This part seats a drone's equipment on its flat deck, 111 mm wide, inside a shell 285 mm wide; 40 a year. From the centre, x across: deck holes at (±44, ±56) and (±44, ±198), slots for the packs' straps at (±33.6, ±146), lead holes with 15 mm grommets at (±43, ±176); packs 66 x 148, 1.3 kg, at (0, ±141); defibrillator 38 x 140 x 130, 0.6 kg, at (77, 118); boards 68 x 96 at (84, -127), with plugs beneath, and 68 x 126 at (-84, 124); autopilot (-67, -168); 40 mm speaker (-67, -116); computer 28 x 66 (-103, -152); pump 36 x 68 (-112, -61); valve 20 x 26 (-76, -66); driver 52 x 58 (-88, 12); switch 34 x 58 (76, -18); converter 26 x 58 (115, 62); shell lugs (±128, 0). A 104 mm column passes the middle.

Most of the equipment hangs beyond the deck's edges, so the tray is a pair of wings that must be stiff and light. Printed in PA12 powder, every seat, fence and rib comes in one piece, with no tool for 40 a year.

The base is only 1 mm thick and has windows under the units. The one under the board at (84, -127) is 62 mm wide and lies 1 mm outward of the board's middle, which leaves a strip of 2.5 mm beside the window at (45, -115). At 64 mm and centred, it would leave only 0.5 mm, where PA12 powder needs about 0.8, and the strip might break off. Ribs 6.4 mm high and 1.2 thick carry the wings from the deck's screws, and a 4 mm rim stiffens the edge. Boards and modules stand on 8 mm bosses for tapping screws, which leaves room for the plugs beneath.

Packs sit in fences 8 mm high with slots for straps. The defibrillator is tall, narrow and off the deck, so its fence is 18 mm high and two sloping props tie it back. I estimate that it still leans by half a degree, which a shake test must confirm. A 105 mm hole clears the column.

The part in FreeCAD (millimetres):

```python
"""Equipment tray. It lies on the deck's top, at z = 228; the band is the shell's wall round it."""

import math
import FreeCAD as App
import Part
from FreeCAD import Vector

BAND_L = 355
BAND_FLAT = 2  # between two radii
NOSE_R, NOSE_END, SHOULDER_R, SHOULDER_END = 62, 42, 260, 79
DECK_Z = 228
HOUSING_D = 104
TRAY_T, TRAY_L, BOSS_H, TRAY_WALL = 1, 204, 8, 1.2
TRAY_Z, SEAT_Z = DECK_Z + TRAY_T, DECK_Z + TRAY_T + BOSS_H
TRAY_SCREWS = [(i * 44, j * y) for i in (1, -1) for j in (1, -1) for y in (56, 198)]
BATTERY_W = 66
BATTERY_L = 148
BATTERY_Y = 141
STRAP_W, STRAP_T, STRAP_Y = 20, 1.2, 146
LEAD_HOLE, LEAD_HOLE_AT = 11, (43, 176)
AED_T = 38
AED_L = 140
AED_AT = (77, 118)
BOARD_W = 68
POWER_L, POWER_AT, CONTROL_L, CONTROL_AT = 96, (84, -127), 126, (-84, 124)
AUTOPILOT_AT, AUTOPILOT_HOLES = (-67, -168), 30.5  # M3 on a 30.5 square
MODULES = {  # width, length, height, x, y; each has an ear at both ends
    "computer": (28, 66, 16, -103, -152), "pump": (36, 68, 36, -112, -61), "valve": (20, 26, 22, -76, -66), "driver": (52, 58, 20, -88, 12), "switch": (34, 58, 18, 76, -18),
    "converter": (26, 58, 14, 115, 62)}
SPEAKER_D, SPEAKER_AT = 40, (-67, -116)
TRAY_WINDOWS = [*[(52, 134, 0, i * BATTERY_Y) for i in (1, -1)], (62, 72, POWER_AT[0] + 1, POWER_AT[1]), (50, 100, *CONTROL_AT), (44, 44, -88, 12), (22, 64, AED_AT[0], 92),
                (44, 16, 86, -189), (18, 70, 112, 146), (22, 46, 115, 62), (36, 16, 82, 32), (20, 54, -103, -152), (20, 20, *AUTOPILOT_AT), (18, 60, -112, -61), (16, 18, -76, -66), (26, 44, 76, -18),
                (22, 13, -106, 52), (16, 13, -68, 52), (26, 56, 114, -43), *[(13, 90, i * 45, j * 115) for i in (1, -1) for j in (1, -1)]]  # width, length, x, y; the power board's lies 1 outward, to leave 2.5 of base beside its neighbour
TRAY_RIB_H, AED_FENCE_H = 6.4, 18  # ribs carry the tray's wings from its screws, and prop the defibrillator's fence
TRAY_RIBS = [*[[(i * 34, j * 198), (i * 112, j * 198)] for i in (1, -1) for j in (1, -1)], [(-102, -56), (100, -56)], [(-114, 64), (-54, 64), (-44, 56), (44, 56)]]
AED_PROPS = [[(44, 56), (57.5, 47)], [(34, 163.5), (57.5, 163.5)]]
FLANK_SCREW_X = 128
SIDES = (1, -1)
ABOVE = Vector(0, 0, 1)


def sin(degrees):
    return math.sin(math.radians(degrees))


def cos(degrees):
    return math.cos(math.radians(degrees))


def four(x, y, about=(0, 0)):
    return [(about[0] + i * x, about[1] + j * y) for i in SIDES for j in SIDES]


def rounds(d, z0, z1, places=((0, 0),)):
    """Bosses or holes of one diameter, from z0 to z1."""
    return [Part.makeCylinder(d / 2, z1 - z0, Vector(x, y, z0)) for x, y in places]


def pads(w, l, z0, z1, places=((0, 0),), r=0):
    """Pads or pockets w by l with corners of radius r, from z0 to z1."""
    shapes = []
    for x, y in places:
        pad = Part.makeBox(w, l, z1 - z0, Vector(x - w / 2, y - l / 2, z0))
        if r:
            corners = [e for e in pad.Edges if abs(e.Vertexes[0].Z - e.Vertexes[1].Z) > 0.01]
            pad = pad.makeFillet(r, corners)
        shapes.append(pad)
    return shapes


def outward(angle):
    return Vector(sin(angle), cos(angle), 0)


NOSE_CENTRE = Vector(0, BAND_L - NOSE_R, 0)
SHOULDER_CENTRE = NOSE_CENTRE - outward(NOSE_END) * (SHOULDER_R - NOSE_R) + outward(NOSE_END + 90) * BAND_FLAT
FLANK_R = SHOULDER_R + (SHOULDER_CENTRE + outward(SHOULDER_END + 90) * BAND_FLAT).y / cos(SHOULDER_END)
FLANK_CENTRE = SHOULDER_CENTRE + outward(SHOULDER_END + 90) * BAND_FLAT - outward(SHOULDER_END) * (FLANK_R - SHOULDER_R)
BAND_ARCS = [(NOSE_CENTRE, NOSE_R, 0, NOSE_END), (SHOULDER_CENTRE, SHOULDER_R, NOSE_END, SHOULDER_END), (FLANK_CENTRE, FLANK_R, SHOULDER_END, 90)]
BAND_W = FLANK_CENTRE.x + FLANK_R


def band_plan(inset, z):
    nose, shoulder, flank = [[centre + outward(angle) * (r - inset) for angle in (a, (a + b) / 2, b)] for centre, r, a, b in BAND_ARCS]
    front = [nose, shoulder]
    back = [[Vector(p.x, -p.y, 0) for p in reversed(arc)] for arc in reversed(front)]
    right = front + [[flank[0], flank[2], Vector(flank[0].x, -flank[0].y, 0)]] + back
    left = [[Vector(-p.x, p.y, 0) for p in reversed(arc)] for arc in reversed(right)]
    edges = []
    last = None
    for arc in right + left:
        start, middle, end = [p + ABOVE * z for p in arc]
        if last is not None and (start - last).Length > 0.001:
            edges.append(Part.LineSegment(last, start).toShape())
        edges.append(Part.Arc(start, middle, end).toShape())
        last = end
    return Part.Face(Part.Wire(edges))


STRAP_SLOTS = four((BATTERY_W + STRAP_T) / 2, STRAP_Y)
POWER_SCREWS, CONTROL_SCREWS = four(BOARD_W / 2 - 4, POWER_L / 2 - 4, POWER_AT), four(BOARD_W / 2 - 4, CONTROL_L / 2 - 4, CONTROL_AT)
AUTOPILOT_SCREWS = four(AUTOPILOT_HOLES / 2, AUTOPILOT_HOLES / 2, AUTOPILOT_AT)
MODULE_SCREWS = [(x, y + i * (l / 2 + 4)) for w, l, h, x, y in MODULES.values() for i in SIDES]
FLANK_SCREWS = [(i * FLANK_SCREW_X, 0) for i in SIDES]
BAYS = [(0, i * BATTERY_Y) for i in SIDES]
AED_STRAP_SLOTS = [(AED_AT[0] + i * (AED_T + STRAP_T) / 2, STRAP_Y) for i in SIDES]


def fence(w, l, height, places):
    """A wall round each place, for a box w by l: the blocks, and the pockets in them."""
    blocks = pads(w + 0.6 + 2 * TRAY_WALL, l + 0.6 + 2 * TRAY_WALL, DECK_Z, TRAY_Z + height, places, TRAY_WALL)
    return blocks, pads(w + 0.6, l + 0.6, TRAY_Z, TRAY_Z + height, places)


def rib(start, end, rises_to=TRAY_RIB_H):
    across = (Vector(*end, 0) - Vector(*start, 0)).cross(ABOVE)
    across.normalize()
    a = Vector(*start, DECK_Z) - across * (TRAY_WALL / 2)
    b = Vector(*end, DECK_Z) - across * (TRAY_WALL / 2)
    side = Part.makePolygon([a, b, b + ABOVE * (TRAY_T + rises_to), a + ABOVE * (TRAY_T + TRAY_RIB_H), a])
    return Part.Face(side).extrude(across * TRAY_WALL)


bosses = TRAY_SCREWS + POWER_SCREWS + CONTROL_SCREWS + AUTOPILOT_SCREWS + MODULE_SCREWS + FLANK_SCREWS
tray = band_plan(4, DECK_Z).extrude(ABOVE * (TRAY_T + 4))
tray = tray.common(pads(2 * BAND_W, 2 * TRAY_L, DECK_Z, SEAT_Z)[0])
tray = tray.cut(band_plan(4 + TRAY_WALL, TRAY_Z).extrude(ABOVE * 4))

ribs = [rib(start, end) for corners in TRAY_RIBS for start, end in zip(corners, corners[1:])]
ribs += [rib(start, end, AED_FENCE_H) for start, end in AED_PROPS]
battery_blocks, battery_pockets = fence(BATTERY_W, BATTERY_L, 8, BAYS)
aed_blocks, aed_pockets = fence(AED_T, AED_L, AED_FENCE_H, [AED_AT])
speaker_ring = rounds(SPEAKER_D + 3.6, DECK_Z, TRAY_Z + 4, [SPEAKER_AT])
speaker_pocket = rounds(SPEAKER_D + 0.4, TRAY_Z, TRAY_Z + 4, [SPEAKER_AT])
tray = tray.fuse(ribs + battery_blocks + aed_blocks + speaker_ring + rounds(7, DECK_Z, SEAT_Z, bosses)).removeSplitter()
tray = tray.cut(battery_pockets + aed_pockets + speaker_pocket)

holes = rounds(SPEAKER_D - 5, DECK_Z, TRAY_Z, [SPEAKER_AT])
holes += rounds(2.3, DECK_Z, SEAT_Z, bosses)
holes += rounds(HOUSING_D + 1, DECK_Z, TRAY_Z)
holes += rounds(LEAD_HOLE + 6, DECK_Z, TRAY_Z, four(*LEAD_HOLE_AT))
holes += pads(5, STRAP_W + 4, DECK_Z, TRAY_Z + 40, STRAP_SLOTS + AED_STRAP_SLOTS)
for w, l, x, y in TRAY_WINDOWS:
    holes += pads(w, l, DECK_Z, TRAY_Z, [(x, y)], 6)
tray = tray.cut(holes)

result = tray.removeSplitter()
Part.show(result)
```
